- Closes the back of a robot's elbow over a small belt drive and a bend of three cables.
- It seats on a flat aluminium plate, 80 mm wide and 110 mm high with 14 mm corners. Datum: the middle of that face.
- A rubber gasket, 3 mm wide at the rim, with 13 mm pads round the screws, and 1.2 mm thick when squeezed, lies between.
- Four M4 screws pass through the plate into the casting behind it, at 34.5 mm to the sides and 36 mm above and below the middle.
- The cables leave a hole 23.5 mm to one side and 5 mm up, and turn back into a tube on the centre line, 24 mm up. Their bend stands 35 mm out from the plate.
- The belt's larger pulley turns about that tube. Its flange is 39.5 mm across and ends 12.5 mm out from the plate.
- As the elbow folds, the cap swings past the upper arm. It must stay within 105 mm of the elbow's axis, which runs from side to side, 11 mm below the datum and 58 mm into the elbow from the plate's face.
- Dust, wet wiping and knocks from bags; no sharp edges outside.
- It comes off for belt service. 300 a year.

The cable bend sets the depth. The cap is 37.5 mm deep with a 2.5 mm wall, so its inside lies 1.2 + 35 = 36.2 mm from the plate, 1.2 mm clear of the cables.

I mould it in black PC-ABS V0, which takes knocks and needs no paint. The shape draws straight off its core: the hood's walls lean in from 74 x 108 mm at the foot to 70 x 81 mm at the crown, most of it at the top. The crown's edge is rounded by 10 mm, so bags slide off. That lean and that round keep the cap within 104.4 mm of the elbow's axis, so it passes the upper arm with 0.6 mm of the limit to spare. Inside, the sloping top clears the pulley's flange by 1 mm.

The screws stand outside the hood, on a flange of 80 x 110 mm, so no slide is needed in the mould. Notches for them in a full-width hood would run out through its sides with edges down to about 50 degrees, and the brief allows no sharp edges outside. So the hood is widest at the middle, for the cables, and draws in toward both ends, where it passes the screws' heads by 1 mm. The flange's upper edge is rounded by 1 mm. Each head bears on 3.5 mm of plastic close to the gasket, and stands 4 mm above the flange, with its edge broken as it is bought.

The screws go in dry with a nylon patch, because threadlocker cracks PC-ABS.

CAD program (CadQuery, mm):

```python
"""Elbow cap. z = 0 is the face toward the gasket, y is up, and the origin lies 11 mm below the middle of the plate's face."""

import math
import cadquery as cq

CLEARANCE = {4: 4.5}


def four(u, v, about=(0, 0)):
    return [(about[0] + a * u, about[1] + b * v) for a, b in ((1, 1), (-1, 1), (-1, -1), (1, -1))]


COVER_WALL, COVER_SEAT = 2.5, 3.5

# bulkhead
WIDE, LOW, HIGH, CORNER = 80, -44, 66, 14
MIDDLE = (HIGH + LOW) / 2
SCREWS = four(34.5, 36, (0, 11))

# elbow cap
CAP_DEEP, CAP_HIGH, CAP_EDGE = 37.5, 43, 10
CAP_HALF = 37  # of the hood's width at its foot


def outline(centres, r, z=0):
    """A closed wire at height z that runs anticlockwise round circles of radius r and along their tangents."""
    count = len(centres)
    normals = [
        math.atan2(b[1] - a[1], b[0] - a[0]) - math.pi / 2
        for a, b in zip(centres, centres[1:] + centres[:1])
    ]

    def on(k, t):
        return centres[k][0] + r * math.cos(t), centres[k][1] + r * math.sin(t)

    path = cq.Workplane("XY", origin=(0, 0, z)).moveTo(*on(0, normals[-1]))
    for k in range(count):
        sweep = (normals[k] - normals[k - 1]) % math.tau
        path = path.threePointArc(on(k, normals[k - 1] + sweep / 2), on(k, normals[k]))
        if k < count - 1:
            path = path.lineTo(*on(k + 1, normals[k]))
    return path.close().val()


def crowned(foot, crown, high, edge):
    """Drawn in from one outline to another, with a rounded edge."""
    solid = cq.Solid.makeLoft([outline(*foot), outline(*crown, z=high)], True)
    return cq.Workplane(obj=solid).faces(">Z").edges().fillet(edge)


def hood_outline(low, high, half):
    """Widest at the plate's middle; the sides draw in by 1 in 5 toward both ends, to pass the screws."""
    right = [
        (half - CORNER - 0.2 * abs(v - MIDDLE), v)
        for v in (low + CORNER, MIDDLE, high - CORNER)
    ]
    return [*right[1:], *((-u, v) for u, v in right[::-1]), right[0]]


def hood(wall):
    """The hood's outer body, or the room in it, a wall's thickness further in."""
    foot = hood_outline(LOW + 2, HIGH - 0.2, CAP_HALF)
    crown = hood_outline(LOW + 6, CAP_HIGH, CAP_HALF - 2)
    r = CORNER - wall
    return crowned((foot, r), (crown, r), CAP_DEEP - wall, CAP_EDGE - wall)


# a flange with a rounded edge carries the screws, and the hood stands between them
corners = four(WIDE / 2 - CORNER, (HIGH - LOW) / 2 - CORNER, (0, MIDDLE))
flange = (
    crowned((corners, CORNER), (corners, CORNER - 0.1), COVER_SEAT, 1)
    .faces(">Z")
    .workplane(origin=(0, 0, 0))
    .pushPoints(SCREWS)
    .hole(CLEARANCE[4])
)

result = flange.union(hood(0)).cut(hood(COVER_WALL))
```
